A sampling probe, a carbon-fibre tube 3 mm across, slides up and down through an acetal block. It comes up wet with acid several hundred times a night. This part lines the hole, guides the probe and must not wear it or corrode.

The hole is 6 mm across and goes straight through the block. With the block's top face as zero, it ends at −35 mm. At the top it opens to 7 mm through a 45° lead-in, 0.5 mm deep. The probe's tip hangs up to 158 mm below the block and must stay within 2 mm of its line. The drive moves the probe with up to 14 N, in both directions. Nothing may stand above the top face, where a slider comes down. One goes into each of 400 machines a year.

Acid and endless sliding point to PTFE, which resists the acid and slides without grease. It is drilled first and then turned in light cuts, because the soft wall would bend under heavy ones.

The bore is made 3.2 mm, 0.2 mm over the probe. Pressing the bush into its hole squeezes the soft wall inward and closes the bore by about 0.1 mm, so about 0.1 mm of play is left. A bush that then grips the probe is reamed to 3.2 mm in place. The bush uses the block's full 35 mm, since a long guide limits the lean: even with the whole 0.2 mm of play it is 0.1 + 0.2 / 35 × 158 = 1.0 mm at the tip, inside the 2 mm allowed.

The outside is 6.08 mm, a press fit in the 6 mm hole. The wall is about 1.4 mm. A small conical head, 7 mm across, fills the hole's lead-in. It stops the probe from dragging the bush downward, yet lies flush with the block. Upward, the press fit alone must hold. The lower end is chamfered by 0.3 mm to start it in the hole.

CAD program (CadQuery, mm):

```python
"""Probe bush. The probe comes up wet with acid, and touches only this. Its small head sits in the seat's lead-in."""

import cadquery as cq

PROBE_D = 3
PROBE_BUSH = 6
LEAD_IN = 0.5

Y_BLOCK = ((-22, 38), (-20, 12), (-16, 19))

r, bore, length = PROBE_BUSH / 2 + 0.04, PROBE_D / 2 + 0.1, Y_BLOCK[2][1] - Y_BLOCK[2][0]
guide = (
    cq.Workplane("XZ")
    .polyline([(bore, -length), (r - 0.3, -length), (r, 0.3 - length), (r, 0.04 - LEAD_IN), (PROBE_BUSH / 2 + LEAD_IN, 0), (bore, 0)])
    .close()
    .revolve(360, (0, 0, 0), (0, 1, 0))
)

result = guide
```
